Between a robot's lower arm and its forearm sits a housing that swings on the elbow axis and carries the drive that rolls the forearm. From the elbow axis in the arm's middle plane, the elbow drive's 44 mm output flange lies 33 to one side, with six M5 threads on a 27 mm circle and a 4 mm dowel 17.5 off centre; on the other side a bearing ring, 72 across and 4 thick, must end flush at 48.5, held by six M3 screws on 62. The roll drive is a 56 mm barrel, 70 above the axis, that enters from the front, seats at 104 forward with eight M3 screws on 63, and reaches back to 19 with its plugs. The arm's cheeks stand at ±51, leads enter through the ring, the elbow peaks at 70 N m, and 100 are needed yearly. From square to the lower arm the forearm swings 70° down and 110° up; just past each end the housing must land on a rubber pad on the lower arm, with its underside going down and with a lug at its rear going up. A steel ring, 38 across and 3 thick, lies under the heads of the M5 screws. The housing also takes a cable tie, an M4 earth screw, the cover's four M3 screws, a 3 mm pin that sets the elbow's zero and a notch that sets the forearm's.

Two drives at right angles, with leads between them, call for a hollow box with accurate seats. I cast it in A356 sand, parted in the middle plane, with 5 mm walls. Dies would not pay at 100 a year.

A 90 mm barrel round the elbow axis ends at ±48.5, 2.5 mm from each cheek. Inside it, a 7 mm floor takes the drive's flange in a 2.5 mm deep pilot, and a slot in it takes the dowel. At 70 N m friction must hold 70 / (6 × 0.0135) = 860 N at each M5 screw, which at a coefficient of 0.15 takes 860 / 0.15 = 5.7 kN of clamp. Class 12.9 screws tightened to 9 kN give 1.6 times that. Their bare heads would press on the casting with 9000 N / 33 mm² = 270 MPa, beyond its yield, so the steel ring has to spread them.

The front has an 82 mm collar bored to 56 for the roll drive. The top is cut open along a plane sloping about 26°, so that plugs and leads can be reached; a separate cover closes it.

Seats are machined from three sides. Sharp inside corners can tear while the casting cools and crack under load, so the core's edges are rounded to 3 mm. The program rounds them along the side walls and round the barrel's floors. Where the barrel's ends stand up from the side walls it draws them sharp, and there the 6 mm ball cutter that mills the core box leaves the same radius.

Small shrinkage voids are likely in the heavy places, so the drawing has the foundry feed or chill both barrel ends, the collar and the rear lug, which is 19 mm thick with its wall and takes the blow at the upper stop. The first casting is to be sawn through there to look for voids, and no more are poured until one is sound.

The part in CadQuery (millimetres):

```python
"""Elbow housing: x forward, y up, z along the elbow axis toward the elbow drive; the origin lies on that axis in the arm's middle plane."""

import math
import cadquery as cq

ELBOW_RISE = 70
PITCH = {3: 0.5, 4: 0.7, 5: 0.8, 6: 1, 8: 1.25, 10: 1.5}
CORE = {3: 2.5, 4: 3.3, 5: 4.2, 6: 5, 8: 6.8, 10: 8.5}
CLEAR = {3: 3.4, 4: 4.5, 5: 5.5, 6: 6.6, 8: 9, 10: 11}
SUNK_HEAD = 2.24  # ISO 10642: head diameter over thread diameter
PLAY = 0.04  # off a spigot's diameter
LEAD_IN = 0.5
DRAFT = 1.1  # on all walls that leave the sand
STOCK = 1.5  # on cast faces that are machined
ORIGIN = [(0, 0)]
XY = cq.Plane.named("XY")


def outline(*corners):
    """A polygon as a sketch; a corner (x, y, r) is rounded."""
    points = [c[:2] for c in corners]
    sketch = cq.Sketch().polygon(points + points[:1])
    for x, y, r in (c for c in corners if len(c) == 3):
        sketch = sketch.reset().vertices(cq.selectors.NearestToPointSelector((x, y, 0))).fillet(r)
    return sketch.reset()


def rod(d, z0, z1, points=ORIGIN, on=XY):
    return cq.Workplane(on).workplane(offset=z0).pushPoints(points).circle(d / 2).extrude(z1 - z0)


def turned(profile, on=XY):
    """A profile of (diameter, z) corners, revolved."""
    solid = cq.Workplane("XZ").polyline([(d / 2, z) for d, z in profile]).close().revolve(360, (0, 0), (0, 1))
    return cq.Workplane(obj=solid.val().moved(cq.Location(on)))


def circle_of(count, d, start=0):
    return [(d / 2 * math.cos(a), d / 2 * math.sin(a)) for a in (math.radians(start + 360 * k / count) for k in range(count))]


def countersunk(m, z0, z1, on=XY):
    """A clearance hole from z0 to z1 with a 90 degree seat at z0."""
    seat = z0 + math.copysign((SUNK_HEAD * m - CLEAR[m]) / 2, z1 - z0)
    return turned([(0, z0), (SUNK_HEAD * m, z0), (CLEAR[m], seat), (CLEAR[m], z1), (0, z1)], on)


def bored(d, z0, z1, on=XY):
    """A seat from its mouth z0 to z1, with a lead-in."""
    lead = z0 + math.copysign(LEAD_IN, z1 - z0)
    return turned([(0, z0), (d + 2 * LEAD_IN, z0), (d, lead), (d, z1), (0, z1)], on)


SIZE_17 = dict(out=44, body=63, z1=26, out_circle=27, out_count=6, out_m=5, pin=4, pin_r=17.5)  # the elbow drive
HOLLOW_14 = dict(circle=63, count=8, m=3)  # the roll drive

CARTRIDGE_D = 56
CARTRIDGE_SEAT = 34
ELBOW_RING = dict(flange=72, t=4, circle=62, count=6)

WALL = 5
CORE_EDGE = 3  # radius on the core's edges; the core box is milled with a 6 mm ball cutter, which leaves it in the corners drawn sharp too
PILOT = 2.5
SMALL_ZERO_PIN = 3
ZERO_DEPTH = 5

BARREL_HALF = 48.5
WEB = 56
SEAT_3 = WEB + 3
OUTPUT_3, ZERO_3 = SEAT_3 - SIZE_17["z1"], (-35, 20.5)  # the hole for the elbow's zero pin: from the elbow axis, along the lower arm and forward
ELBOW_BARREL, ELBOW_HALF, ELBOW_FRONT, ELBOW_UNDER = 45, 46, 97, 28
SEAM = ((-51, 39), (ELBOW_FRONT, 112))
OUTPUT_4, COLLAR_D = 138, 82
AXIS_4 = cq.Plane(origin=(0, ELBOW_RISE, 0), xDir=(0, 1, 0), normal=(1, 0, 0))  # sketch x, y are the piece's y, z
SEAT_4, ELBOW_FLOOR = OUTPUT_4 - CARTRIDGE_SEAT, OUTPUT_3 - 7
SEAM_PLANE = cq.Plane(
    origin=(*SEAM[0], 0),
    xDir=(SEAM[1][0] - SEAM[0][0], SEAM[1][1] - SEAM[0][1], 0),
    normal=(SEAM[0][1] - SEAM[1][1], SEAM[1][0] - SEAM[0][0], 0),
)
SKIRT = 12
LAND, LAND_W = ELBOW_HALF - 0.5, SKIRT + 0.5  # milled for the cover's skirt
ELBOW_EARTH = (82, 41)
ELBOW_COVER_SCREWS = [SEAM_PLANE.toWorldCoords((x, 0, -6)).toTuple()[:2] for x in (12, 146)]
ELBOW_LUG, ELBOW_LUG_HALF = ((-45, 21), (-45, 38), (-52, 38, 1.5), (-55.5, 45, 3), (-62.6, 45, 3), (-62.6, 25, 3)), 32  # it meets a rubber pad on the lower arm
NOTCH_4_DEPTH = 2
TIE_WIDTH, TIE_WALL, TIE_M = 14, 5.9, 3
ELBOW_TIE = cq.Plane(origin=(-40.38, 16, TIE_WIDTH / 2 + 6), xDir=(-25, 126, 0), normal=(126, 25, 0))


def on_seam(x0, x1, width, z0, z1):
    return cq.Workplane(SEAM_PLANE).center((x0 + x1) / 2, (z0 + z1) / 2).rect(x1 - x0, abs(z1 - z0)).extrude(-width)


def above_seam(offset):
    return cq.Workplane(SEAM_PLANE).workplane(offset=offset).rect(600, 600).extrude(300)


def elbow_skin():
    profile = outline(
        (-44, 4),
        (ELBOW_UNDER + 8, 0),
        (ELBOW_UNDER + 12, ELBOW_UNDER, 10),
        (ELBOW_FRONT, ELBOW_UNDER, 8),
        (ELBOW_FRONT, 125),
        (-44 - (125 - 4) / 5, 125),
    )
    front = cq.selectors.BoxSelector((ELBOW_UNDER + 8, -5, ELBOW_HALF - 1), (ELBOW_FRONT + 5, 120, ELBOW_HALF + 1))
    half = cq.Workplane("XY").placeSketch(profile).extrude(ELBOW_HALF, taper=DRAFT).faces(">Z").edges(front).fillet(6)
    barrel = turned([(0, 0), (2 * ELBOW_BARREL, 0), (2 * ELBOW_BARREL - 2, BARREL_HALF + STOCK), (0, BARREL_HALF + STOCK)])
    collar = turned([(0, ELBOW_FRONT - 8), (COLLAR_D - 8, ELBOW_FRONT - 8), (COLLAR_D, ELBOW_FRONT - 1), (COLLAR_D, SEAT_4 + STOCK), (0, SEAT_4 + STOCK)], AXIS_4)
    lands = on_seam(4, 153, LAND_W - 1, -LAND - STOCK, LAND + STOCK)
    lug = cq.Workplane("XY").placeSketch(outline(*ELBOW_LUG)).extrude(ELBOW_LUG_HALF, taper=DRAFT).mirror("XY", union=True)
    return half.union(barrel).mirror("XY", union=True).cut(above_seam(0)).union(collar).union(lands).union(lug)


def elbow_core():
    inner, floor, d = ELBOW_HALF - WALL, ELBOW_FLOOR - STOCK, 2 * ELBOW_BARREL - 12
    profile = outline((-38, 4), (30, 6), (36, ELBOW_UNDER + 6, 10), (ELBOW_FRONT - 6, ELBOW_UNDER + 6, 5), (ELBOW_FRONT - 6, 130), (-63, 130))
    half = cq.Workplane("XY").placeSketch(profile).extrude(inner).faces(">Z").edges().fillet(CORE_EDGE)
    barrel = rod(d, -37.1, floor + 0.1).edges("%CIRCLE").fillet(CORE_EDGE)  # 0.1 too long at each end, where the next lines cut it flat
    room = half.mirror("XY", union=True).union(barrel).cut(above_seam(1))
    room = room.cut(rod(78, floor, 60)).cut(rod(80, -60, -37))
    return room.union(rod(46, -BARREL_HALF - 3, 0)).union(rod(CARTRIDGE_D - 4, ELBOW_FRONT - 10, SEAT_4 + 3, on=AXIS_4))


r, ring = SIZE_17, ELBOW_RING
housing = elbow_skin().cut(elbow_core()).cut(rod(r["body"] + 1, OUTPUT_3 + PILOT + STOCK, BARREL_HALF + 3))
for side in (-1, 1):
    housing = housing.cut(rod(2 * ELBOW_BARREL + 2, side * BARREL_HALF, side * (BARREL_HALF + 3)))
    housing = housing.cut(on_seam(-10, 180, LAND_W, side * LAND, side * BARREL_HALF))

# The pilot centres a link on its reducer; a dowel in this slot clocks it and shares the torque.
output_slot = cq.Workplane("XY", origin=(0, 0, OUTPUT_3)).center(0, r["pin_r"]).slot2D(r["pin"] + 2, r["pin"] + PLAY, 90).extrude(-(r["pin"] + 0.5))
housing = (
    housing.cut(rod(r["body"] + 4, OUTPUT_3 + PILOT, BARREL_HALF))
    .cut(bored(r["out"], OUTPUT_3 + PILOT, OUTPUT_3))
    .cut(output_slot)
    .cut(rod(40, ELBOW_FLOOR - 2, ELBOW_FLOOR))
    .cut(rod(CLEAR[r["out_m"]], ELBOW_FLOOR, OUTPUT_3, circle_of(r["out_count"], r["out_circle"])))
    .cut(bored(ring["flange"], -BARREL_HALF, ring["t"] - BARREL_HALF))
    .cut(rod(3, ring["t"] - BARREL_HALF, -37, circle_of(ring["count"], ring["circle"])))
)

# Blind threads; the core hole runs on for the tap's lead.
m = HOLLOW_14["m"]
flange_holes = circle_of(HOLLOW_14["count"], HOLLOW_14["circle"], 22.5)
thread_end = SEAT_4 - 7.5
notch_4 = cq.Workplane(AXIS_4).workplane(offset=SEAT_4).center(0, COLLAR_D / 2 - 0.3).slot2D(10, 3, 90).extrude(-NOTCH_4_DEPTH)
housing = (
    housing.cut(rod(COLLAR_D + 2, SEAT_4, SEAT_4 + 3, on=AXIS_4))
    .cut(bored(CARTRIDGE_D, SEAT_4, ELBOW_FRONT - 7, AXIS_4))
    .cut(rod(m, SEAT_4, thread_end, flange_holes, AXIS_4))
    .cut(rod(CORE[m], SEAT_4, thread_end - 2.5 * PITCH[m], flange_holes, AXIS_4))
    .cut(notch_4)
)

for side in (-1, 1):
    housing = housing.cut(rod(3, side * ELBOW_HALF, side * (ELBOW_HALF - WALL), ELBOW_COVER_SCREWS))
housing = (
    housing.cut(rod(4, -ELBOW_HALF, WALL - ELBOW_HALF, [ELBOW_EARTH]))
    .cut(rod(SMALL_ZERO_PIN, -BARREL_HALF, ZERO_DEPTH - BARREL_HALF, [ZERO_3[::-1]]))
    .cut(countersunk(TIE_M, -TIE_WALL, 0.5, ELBOW_TIE))
)

result = housing
```
